- Closes the water channels round the body of a router spindle, and is the surface that the machine's bracket grips.
- Inside it: a stainless 304 core, 62.02 mm across and 142 mm long, with six open channels 18 mm wide along it and solid ribs between. Both end edges of the core have 0.6 mm chamfers.
- Outside it: a split bracket of 65 mm bore, which needs 65 mm +0/-0.03.
- A front flange and a rear cap, both 65 mm across, sit on the ends of the body.
- Water at 0.3 bar in use and 6 bar on test. It must never reach the motor inside.
- Yearly need: 3,000.

Between core and bracket there is room for a 1.5 mm wall. At 6 bar it sees 0.6 x 31 / 1.5 = 12 MPa, so pressure is no difficulty; the ribs support it against the bracket's squeeze.

I make it from 304 tube, the same steel as the core, so that the two can be welded round both ends and no seal is left to age. The bore is turned and honed to 62 mm, 0.02 mm under the core. Heated to 250 C it grows by about 62 x 17e-6 x 230 = 0.24 mm, so it drops over with 0.2 mm to spare and grips the ribs when cold.

It is as long as the core, 142 mm, and its edges carry 0.3 mm chamfers. Welding distorts a thin tube, so the outside and the ends are ground to size only afterwards.

The part in CadQuery (millimetres):

```python
"""Sleeve."""

import cadquery as cq

BODY_D = 65
JACKET_H = 142
EDGE = 0.3
CORE_D = 62

result = (
    cq.Workplane("XY")
    .circle(BODY_D / 2)
    .circle(CORE_D / 2)
    .extrude(JACKET_H)
    .edges("%CIRCLE")
    .chamfer(EDGE)
)
```
